In a servo motor, a spring-applied brake grips a friction disc. This part carries the disc's torque to the shaft and lets the disc slide.
- Shaft seat: 12.02 mm diameter, 13 mm long behind a shoulder. It must also take a 1 mm snap ring.
- Key 4 × 4 × 8 mm with round ends, its middle 4.5 mm behind the shoulder, its top 7.5 mm from the axis.
- Disc: 3 mm thick, from 1.65 to 4.65 mm behind the shoulder, sliding 0.15 mm either way. Its hole is an 18.08 mm square with corners rounded to 23.08 mm diameter.
- The disc is pushed on blind, with the brake.
- The hub later passes through a 25 mm hole.
- Torque 3.2 N m, about 120 °C.
- 20,000 a year.

A square outside, a keyway and lead-ins at both ends would take several cuts. Pressed powder gives all of them at once, so the hub is sintered steel and only its bore is ground.

It is 18 mm across flats, with corners at 23 mm, which slides in the disc and clears the 25 mm hole. The length is 9 mm. A 1 mm lead-in at each end guides the disc on, and the disc still runs wholly on the full square between them. Both ends are alike, so the hub cannot be fitted the wrong way round.

One corner of the square points at the key. That leaves 2.1 mm from keyway to flat; turned by 45 degrees, it would be 1.2 mm.

The key carries 3.2 / 0.006 = 533 N. On 4 mm of straight flank, 1.5 mm high, that is 89 MPa, before the press fit takes any share.

CAD program (FreeCAD, mm):

```python
"""Brake hub. z = 0 lies in its middle."""

import math

import FreeCAD as App
import Part
from FreeCAD import Vector

LEAD_IN = 0.5
HUB_SEAT = 12
HUB_KEY = (4, 4, 8)
HUB_L = 9
HUB_AF = 18
HUB_D = 23
HUB_LEAD = 1
HUB_LAND = 0.15

X = Vector(1, 0, 0)
Z = Vector(0, 0, 1)
ORIGIN = Vector(0, 0, 0)


def hub_body():
    """A square with turned corners, one corner toward the key."""
    top = HUB_L / 2
    shoulder = top - HUB_LEAD
    body = Part.makeBox(HUB_AF, HUB_AF, 2 * shoulder, Vector(-HUB_AF / 2, -HUB_AF / 2, -shoulder))
    body = body.common(Part.makeCylinder(HUB_D / 2, 2 * shoulder, Vector(0, 0, -shoulder)))

    # Tapered lead, set in from the body by a narrow land
    inset = HUB_LEAD * math.tan(math.radians(30))
    a = HUB_AF / 2 - HUB_LAND
    b = a - inset
    r = HUB_D / 2 - HUB_LAND
    # makeWedge narrows along y, so turn it up to z
    lead = Part.makeWedge(-a, shoulder, -a, -b, -b, a, top, a, b, b).rotated(ORIGIN, X, 90)
    lead = lead.common(Part.makeCone(r, r - inset, HUB_LEAD, Vector(0, 0, shoulder)))

    body = body.multiFuse([lead, lead.mirror(ORIGIN, Z)]).removeSplitter()
    return body.rotated(ORIGIN, Z, 45)


def hub_bore():
    bore = Part.makeCylinder(HUB_SEAT / 2, HUB_L, Vector(0, 0, -HUB_L / 2))
    key = Part.makeBox(HUB_KEY[0], HUB_SEAT / 2 + 1.8, HUB_L, Vector(-HUB_KEY[0] / 2, 0, -HUB_L / 2))
    return bore.fuse(key).removeSplitter()


lead_in = Part.makeCone(HUB_SEAT / 2 + 0.05, HUB_SEAT / 2 + 0.35, LEAD_IN, Vector(0, 0, HUB_L / 2 - LEAD_IN))

hub = hub_body().cut(hub_bore())
hub = hub.cut(lead_in).cut(lead_in.mirror(ORIGIN, Z))

result = hub.removeSplitter()
Part.show(result)
```
